This is the swinging half of a prosthetic ankle that locks at 0 and 70 degrees. Heights are from the hinge.

It carries the standard male pyramid: 18 mm across its top, faces at 15 degrees, 11.5 mm high, on a 26 mm radius dome, top no higher than 62 mm.

Below, it hangs in a fork 15.1 mm wide, with a floor 12 mm down and cheeks 42.5 mm across that reach 25.3 mm up. Two bushes, 14.04 mm outside and 6.4 mm long with 1 mm flanges, run on the hinge pin. An 11.96 mm lock pin enters from one side, 16 mm from the hinge and 28 degrees behind upright. It withdraws 7.6 mm and leaves a 4.5 mm neck across the gap.

Toe load gives 315 N·m, which the lock must not carry; heel load gives 136 N·m, which it must. A rubber cuff with a 39 mm bore seals it, from 28 to 34.5 mm up. Sea water; 1,200 a year.

I turn the dome, stem and cuff groove from titanium bar, then mill the pyramid and a 13 mm tongue. The pyramid's neck is 14.3 mm square and sees 315,000 / (14.3³ / 6) = 650 MPa. Ti-6Al-4V, at 830, bears that; the grade 2 listed yields near 275 and must be replaced.

The tongue's front ends in a flat sole, 17 mm ahead of the hinge on average, which lands on the fork's floor and takes the toe load. Its rear edge lands there at 70 degrees. Round the hinge it is a nose of 11 mm radius, which clears the floor by 1 mm.

Two blind seats, 12 mm wide and 7 mm deep, lie 70 degrees apart. Their floors stop the lock pin, and a 5 mm curved slot between them lets its neck pass. Six drilled hollows under the dome save weight. The groove is 41 mm across, so it stretches the cuff by 5 %.

The part in CadQuery (millimetres):

```python
"""Upper body."""

import math
import cadquery as cq

SWIM_ANGLE = 70
LEAD_IN = 0.5  # a bore's default; every bore here sets its own
SHORT_LEAD = 0.3  # where the bearing length counts
ANKLE_D = 44
GROOVE_D = 41
RIB = 1.5  # between the cuff's groove and the top of the tongue
GROOVE_EDGE = 0.4
PYRAMID_TOP = 56
PYRAMID_WIDTH = 18
PYRAMID_LEAN = 15
PYRAMID_ROOT = 4
STEM_D = 21  # turned off the pyramid's corners
STEM_EDGE, STEM_ROOT = 1.2, 2
DOME_TOP = 44.5
DOME_RADIUS = 26
RIM_TOP = 36
UPPER_GROOVE = (28, 34.5)
TONGUE_TOP = UPPER_GROOVE[0] - RIB
TONGUE_THICK = 13
TONGUE_ROOT = 1.5
TONGUE_LEAN, TONGUE_KNEE = 10, 12  # its front edge leans in down to this height, and then out again to the sole
KNEE_RADIUS = 8
NOSE_RADIUS = 11
SOLE_FRONT, SOLE_REAR = -19.5, -14.5  # the walking stop, which carries toe load into the fork's floor
SOLE_EDGE = 1.5  # round, as the sealing rubber slides over it
SWIM_STOP = 10  # the rear edge lands on the floor from this far behind the hinge
HOLLOWS = [(10.5, 13.5, 0), (7, 11.5, 10), (7, 11.5, -10)]  # (d, x, y) under the dome, each side of the tongue
HOLLOW_DEPTH = 11
FORK_FLOOR = -12  # between the cheeks
BUSH_OD = 14
LOCK_RADIUS = 16
LOCK_ANGLE = 28  # behind the pylon's centre line
LOCK_D = 12
LOCK_DEPTH = 7  # of a seat
SLOT_WIDTH = 5
CARBIDE_POINT = 140


def sin(degrees):
    return math.sin(math.radians(degrees))


def cos(degrees):
    return math.cos(math.radians(degrees))


def tan(degrees):
    return math.tan(math.radians(degrees))


def polar(radius, angle):
    """(y, z) at an angle behind the upright."""
    return radius * sin(angle), radius * cos(angle)


def across(x, at=(0, 0), way=1):
    """A plane square to the hinge through (y, z), which looks along way."""
    return cq.Plane(origin=(x, *at), xDir=(0, 1, 0), normal=(way, 0, 0))


def bore(mouth, d, depth, lead=LEAD_IN, point=180):
    """The room of a hole behind the plane mouth, with its lead-in and the point of the drill."""
    wall = [(d / 2, -depth), (d / 2, -lead), (d / 2 + lead, 0)]
    room = (
        cq.Workplane("XZ")
        .polyline([(0, 0), (0, -depth - d / 2 * tan(90 - point / 2)), *dict.fromkeys(wall)])
        .close()
        .revolve(360, (0, 0), (0, 1))
    )
    return room.val().moved(cq.Location(mouth))


SEAT_ANGLES = (LOCK_ANGLE, LOCK_ANGLE - SWIM_ANGLE)  # walking, swimming


def groove_outline(groove):
    """(radius, z) down through a cuff's groove, whose edges are broken."""
    rim, floor, (low, high) = ANKLE_D / 2, GROOVE_D / 2, groove
    return [(rim, high + GROOVE_EDGE), (rim - GROOVE_EDGE, high), (floor, high), (floor, low), (rim - GROOVE_EDGE, low), (rim, low - GROOVE_EDGE)]


def upper_outline():
    """The turned outline of the upper body as (radius, z), from the edge of the dome's flat top down to the tongue's sole."""
    rim = ANKLE_D / 2
    centre = RIM_TOP - math.sqrt(DOME_RADIUS**2 - rim**2)
    flat = math.sqrt(DOME_RADIUS**2 - (DOME_TOP - centre) ** 2)
    return [(flat, DOME_TOP), (rim, RIM_TOP), *groove_outline(UPPER_GROOVE), (rim, FORK_FLOOR)]


def tangent(point, side, radius=NOSE_RADIUS, centre=(0, 0)):
    """Where a line from (y, z) touches a circle: the tongue's nose, if no other is given."""
    y, z = point[0] - centre[0], point[1] - centre[1]
    touch = polar(radius, math.degrees(math.atan2(y, z) + side * math.acos(radius / math.hypot(y, z))))
    return centre[0] + touch[0], centre[1] + touch[1]


def on_swim_stop(y):
    """The point of the tongue's rear edge that comes level with the fork's floor at y in the swimming position."""
    return y * cos(SWIM_ANGLE) - FORK_FLOOR * sin(SWIM_ANGLE), y * sin(SWIM_ANGLE) + FORK_FLOOR * cos(SWIM_ANGLE)


def tongue_outline():
    """(y, z) from the front corner under the dome, round the sole and the nose, and up the swimming stop to the rear corner."""
    knee = (-ANKLE_D / 2 + (TONGUE_TOP - TONGUE_KNEE) * tan(TONGUE_LEAN), TONGUE_KNEE)
    toe = tangent(knee, -1, SOLE_EDGE, (SOLE_FRONT, FORK_FLOOR + SOLE_EDGE))
    heel, stop = (SOLE_REAR, FORK_FLOOR), on_swim_stop(SWIM_STOP)
    rear = on_swim_stop((TONGUE_TOP - FORK_FLOOR * cos(SWIM_ANGLE)) / sin(SWIM_ANGLE))
    return [(-ANKLE_D / 2, TONGUE_TOP), knee, toe, (SOLE_FRONT, FORK_FLOOR), heel, tangent(heel, -1), tangent(stop, 1), stop, rear]


turned, tongue, reach = upper_outline(), tongue_outline(), ANKLE_D
body = (
    cq.Workplane("XZ")
    .moveTo(0, FORK_FLOOR)
    .lineTo(0, PYRAMID_TOP)
    .lineTo(STEM_D / 2 - STEM_EDGE, PYRAMID_TOP)
    .radiusArc((STEM_D / 2, PYRAMID_TOP - STEM_EDGE), STEM_EDGE)
    .lineTo(STEM_D / 2, DOME_TOP + STEM_ROOT)
    .radiusArc((STEM_D / 2 + STEM_ROOT, DOME_TOP), -STEM_ROOT)
    .lineTo(*turned[0])
    .radiusArc(turned[1], DOME_RADIUS)
    .polyline(turned[2:], includeCurrent=True)
    .close()
    .revolve(360, (0, 0), (0, 1))
)

# the pyramid's four faces
foot = PYRAMID_WIDTH / 2 - (PYRAMID_TOP - DOME_TOP) * tan(PYRAMID_LEAN)
relief = (
    cq.Workplane("XZ", origin=(0, reach, 0))
    .polyline([(foot, DOME_TOP), (reach, DOME_TOP), (reach, PYRAMID_TOP), (PYRAMID_WIDTH / 2, PYRAMID_TOP)])
    .close()
    .extrude(2 * reach)
    .edges("|Y and <X")
    .fillet(PYRAMID_ROOT)
)
for angle in (0, 90, 180, 270):
    body = body.cut(relief.rotate((0, 0, 0), (0, 0, 1), angle))

# the tongue's flanks
flank = (
    cq.Workplane("XY", origin=(TONGUE_THICK / 2, -reach, TONGUE_TOP - 2 * reach))
    .box(reach, 2 * reach, 2 * reach, centered=False)
    .edges("<X and >Z")
    .fillet(TONGUE_ROOT)
)
body = body.cut(flank).cut(flank.mirror("YZ"))

# its edges, both stops and the nose
edges = (
    cq.Workplane("YZ", origin=(-reach, 0, 0))
    .polyline(tongue[:3])
    .radiusArc(tongue[3], -SOLE_EDGE)
    .polyline(tongue[4:6], includeCurrent=True)
    .radiusArc(tongue[6], -NOSE_RADIUS)
    .polyline([*tongue[7:], (reach, TONGUE_TOP), (reach, -reach), (-reach, -reach), (-reach, TONGUE_TOP)], includeCurrent=True)
    .close()
    .extrude(2 * reach)
    .edges(cq.selectors.NearestToPointSelector((0, *tongue[1])))
    .fillet(KNEE_RADIUS)
)
body = body.cut(edges)

for way in (1, -1):  # the bushes' bore
    body = body.cut(bore(across(way * TONGUE_THICK / 2, way=way), BUSH_OD, TONGUE_THICK, SHORT_LEAD))
for angle in SEAT_ANGLES:  # the walking and the swimming seat
    body = body.cut(bore(across(-TONGUE_THICK / 2, polar(LOCK_RADIUS, angle), -1), LOCK_D, LOCK_DEPTH, SHORT_LEAD))

# the slot for the lock pin's neck
walking, swimming = SEAT_ANGLES
middle = (walking + swimming) / 2
inner, outer = LOCK_RADIUS - SLOT_WIDTH / 2, LOCK_RADIUS + SLOT_WIDTH / 2
slot = (
    cq.Workplane("YZ", origin=(-TONGUE_THICK, 0, 0))
    .moveTo(*polar(outer, walking))
    .threePointArc(polar(outer, middle), polar(outer, swimming))
    .tangentArcPoint(polar(inner, swimming), relative=False)
    .threePointArc(polar(inner, middle), polar(inner, walking))
    .tangentArcPoint(polar(outer, walking), relative=False)
    .close()
    .extrude(2 * TONGUE_THICK)
)
body = body.cut(slot)

for d, x, y in HOLLOWS:
    for way in (1, -1):
        mouth = cq.Plane(origin=(way * x, y, TONGUE_TOP - 1), xDir=(1, 0, 0), normal=(0, 0, -1))
        body = body.cut(bore(mouth, d, HOLLOW_DEPTH + 1, 0, CARBIDE_POINT))

result = body
```
